We need the part that holds an arm's drive plate off its carriage and also carries three switches.

Datum: the middle of three M6 threads, 40 apart in a level row, on the carriage's front face.
- The drive plate, 10 thick, has matching holes; its back must stand 68 in front of the face.
- The belt pulls the drive plate along the row with up to 500 N, 93 in front of the face and 40 above the row.
- Three switches, 19 tall, stand 40 apart above the threads, each on one M5 screw 28 in front of the face. Steel targets pass 42 above the row and need a 3 mm gap. The switches must be adjustable.
- To the right, a gearhead begins at 68.

Yearly need: 120.

The switches' seat must lie 42 − 3 − 19 = 20 above the screw row. A standard 40 × 120 slot profile, laid flat, has its top exactly there, and its slots lie 40 apart, one under each switch. Slot nuts let the switches be set back and forth. That is across the targets' travel, so it doesn't shift where a switch trips; for that, the switch is turned on its one screw. Its eye lies 34 in front of the screw, so 5° shifts it by 34 × sin 5° = 3 mm along the row.

So the part is a 68 mm length of 6063 profile, sawn square, with no other machining. Its three screw ports are 6.8 wide and stay untapped. Long M6 screws pass from the drive plate straight through them into the carriage and clamp all three pieces together.

The belt's pull tries to turn the spacer off the carriage with 500 × 0.093 = 46.5 N m. Over the 100 mm from its far edge to the outer screw, that is 465 N, which an M6 holds easily. The profile ends at 60, 8 mm short of the gearhead.

The model, in FreeCAD:

```python
"""Drive spacer. The origin is the middle thread on the carriage's face; z is toward the front, x upward and y along the screw row, to the left."""

import FreeCAD as App
import Part
from FreeCAD import Vector

SLOT_MOUTH = 8.2
SLOT_LIP = 3
SLOT_WIDE = 16
SLOT_DEEP = 12.5
SLOT_WALL = 1.5
CORE_D = 6.8
GRID = 40
NUT_T = 6
GUIDE_H = 30
COLUMN_D = 80
FACE_Y = -COLUMN_D / 2
CARRIAGE_T = 12
CARRIAGE_BACK = FACE_Y - GUIDE_H
CARRIAGE_Y = CARRIAGE_BACK - CARRIAGE_T
SPACER_AT = (50, 1246)
SPACER_CORES = [(SPACER_AT[0] + x, SPACER_AT[1]) for x in (-GRID, 0, GRID)]
ARM = 50
ARM_Y = -175
ARM_BACK = ARM_Y + ARM / 2


def square_of(side):
    return [(x * side / 2, y * side / 2) for x in (-1, 1) for y in (-1, 1)]


def row_of(count, pitch):
    return [(k - (count - 1) / 2) * pitch for k in range(count)]


def outline(corners):
    """A polygon as a face."""
    points = [Vector(x, y, 0) for x, y in corners]
    return Part.Face(Part.makePolygon(points + points[:1]))


def bar(w, h, length, x=0, y=0):
    """A rectangular bar along z, centred on (x, y)."""
    return Part.makeBox(w, h, length, Vector(x - w / 2, y - h / 2, 0))


def slot_at(x, y, angle):
    return App.Placement(Vector(x, y, 0), App.Rotation(Vector(0, 0, 1), angle))


def slotted_profile(length, w, h, wall, front, back, sides, cores, web=SLOT_WALL):
    """A hollow slot 8 profile. front, back and sides say where the slots lie; cores are the screw ports."""
    slots = [slot_at(x, -h / 2, 0) for x in front] + [slot_at(x, h / 2, 180) for x in back] + [slot_at(s * w / 2, y, s * 90) for y in sides for s in (-1, 1)]
    knee = SLOT_LIP + NUT_T + 0.2
    room = [(SLOT_MOUTH / 2, -1), (SLOT_MOUTH / 2, SLOT_LIP), (SLOT_WIDE / 2, SLOT_LIP), (SLOT_WIDE / 2, knee), (4.7, SLOT_DEEP)]
    shell = [(SLOT_WIDE / 2 + web, 0), (SLOT_WIDE / 2 + web, knee + 0.4 * web), (4.7 + 0.4 * web, SLOT_DEEP + web)]
    room, shell = (outline(half + [(-x, y) for x, y in half[::-1]]).extrude(Vector(0, 0, length)) for half in (room, shell))

    tube = bar(w, h, length)
    tube = tube.makeFillet(2, [e for e in tube.Edges if e.BoundBox.ZLength > length / 2])
    tube = tube.cut(bar(w - 2 * wall, h - 2 * wall, length))

    solids = [shell.transformed(place.toMatrix()) for place in slots]
    holes = [room.transformed(place.toMatrix()) for place in slots]
    for x, y in cores:
        solids.append(bar(13, 13, length, x, y))
        for u, v in square_of(16):
            if sum((place.Base - Vector(x + u, y + v, 0)).Length < 15 for place in slots) == 2:
                solids.append(bar(4.4, 4.4, length, x + u, y + v))
        holes.append(Part.makeCylinder(CORE_D / 2, length, Vector(x, y, 0)))
    return tube.multiFuse(solids).removeSplitter().cut(holes).removeSplitter()


def make_drive_spacer():
    slots = row_of(len(SPACER_CORES), GRID)
    return slotted_profile(CARRIAGE_Y - ARM_BACK, GRID, GRID * len(slots), 1.6, [0], [0], slots, [(0, y) for y in slots])


result = make_drive_spacer()
Part.show(result)
```
